Design the pin on which a drone's rotor arm folds by hand. The arm's lug turns between two cheeks of a fixed fork; springs outside one cheek draw the lug against it. Heights count from the lug's lower face, along the pin.

- 0 to 26 mm: lug with two flanged bronze bushes, 10 mm bore.
- 26 to 27.5 mm: friction washer, 10.2 mm bore.
- 27.5 to 39.5 mm: upper cheek, 10 mm H7 bore.
- 39.5 to 43.25 mm: two disc springs and a 1 mm shim, pressing with 3.8 kN. Above them come a 2 mm washer with 8.1 mm bore and an M8 lock nut, tightened to 12 N m.
- -1.5 to -7.5 mm: lower cheek, 14 mm H7 bore; below it a keyway 16.2 mm wide and 3 mm deep.

The springs' squeeze must not depend on the nut's torque, and folding must not turn the pin. It lives in spray and dust. 800 are needed a year.

The nut must clamp hard without crushing the springs, so the shank ends in a shoulder 43.25 mm up. Washer and nut lock against that shoulder, and the shim alone sets the squeeze. A relief under the thread, 6 mm across and 1.5 mm wide, lets the thread run out and the washer lie flat. An M8 thread's root is 6.5 mm, so a 7.6 mm relief would be too shallow: the nut sits only 2 mm above the shoulder and could jam on the run-out before it clamped the washer. The thread above the relief still centres the washer.

At 12 N m the nut pulls about 12 / (0.2 x 0.008) = 7.5 kN, roughly 205 MPa in the M8 thread and 265 MPa in the 6 mm relief. That suits heat-treated 42CrMo4, turned from bar and nickel-plated against the wet.

The lower end is a 14 mm head that slides in its cheek and bears on the bush's flange, so the springs' pull reaches the lug. Its 20 mm end has two flats, 16 mm apart, that lie in the keyway and stop rotation. The head is 8 mm long, which leaves 0.5 mm between that end and the keyway's floor; touching there, it would take the load off the lug.

The model, in CadQuery:

```python
"""Hinge pin. Z = 0 is the lug's lower face, as in the brief, but Z points down, toward the head: the brief's heights change sign here."""

import cadquery as cq

PIN_D = 10
PIN_HEAD_D = 14
BUSH_FLANGE = 1
LUG_T = 24
FRICTION_T = 1.5
SPRING_T = 1.25
SPRING_H = 1.5
SPRINGS = 2
LUG_FACE = LUG_T / 2 + BUSH_FLANGE
FORK_GAP = 2 * (LUG_FACE + FRICTION_T)
NUT_CHEEK, HEAD_CHEEK = FORK_GAP / 2 + 12, FORK_GAP / 2 + 9  # outer faces of the fork, from the lug's middle
SPRING_TOP = NUT_CHEEK + SPRING_H + (SPRINGS - 1) * SPRING_T
PIN_KEY_D = 20
PIN_KEY_H = 4
PIN_FLATS = 16
KEYWAY_DEPTH = 3
SHIM_T = 1
KEYWAY_FLOOR, PIN_SHOULDER = HEAD_CHEEK - KEYWAY_DEPTH, SPRING_TOP + SHIM_T

PIN_SHANK, PIN_THREAD, PIN_JOURNAL = LUG_FACE + PIN_SHOULDER, 14, KEYWAY_FLOOR + 0.5 - LUG_FACE
PIN_R, PIN_HEAD_R, PIN_KEY_R, PIN_HEAD_H = PIN_D / 2 - 0.03, PIN_HEAD_D / 2 - 0.03, PIN_KEY_D / 2, PIN_JOURNAL + PIN_KEY_H
HINGE_PIN = [(0, PIN_HEAD_H), (PIN_KEY_R - 0.5, PIN_HEAD_H), (PIN_KEY_R, PIN_HEAD_H - 0.5), (PIN_KEY_R, PIN_JOURNAL + 0.3), (PIN_KEY_R - 0.3, PIN_JOURNAL), (PIN_HEAD_R, PIN_JOURNAL),
             (PIN_HEAD_R, 0.3), (PIN_HEAD_R - 0.3, 0), (PIN_R, 0), (PIN_R, -PIN_SHANK + 0.4), (PIN_R - 0.1, -PIN_SHANK), (4, -PIN_SHANK),
             (4, -PIN_SHANK - PIN_THREAD + 1), (3, -PIN_SHANK - PIN_THREAD), (0, -PIN_SHANK - PIN_THREAD)]
PIN_RELIEF_D, PIN_RELIEF_W = 6, 1.5  # below the thread's root, so that the thread runs out in it and the washer lies flat on the shoulder

pin = cq.Workplane("XZ").polyline(HINGE_PIN).close().revolve(360, (0, 0), (0, 1))
relief = cq.Workplane("XY", origin=(0, 0, -PIN_SHANK)).circle(PIN_R).circle(PIN_RELIEF_D / 2).extrude(-PIN_RELIEF_W)
spanner_flats = (
    cq.Workplane("XY", origin=(0, 0, PIN_JOURNAL))
    .rarray(1, PIN_FLATS + PIN_KEY_D, 1, 2)
    .rect(2 * PIN_KEY_D, PIN_KEY_D)
    .extrude(PIN_KEY_H)
)

result = pin.cut(relief).cut(spanner_flats)
```
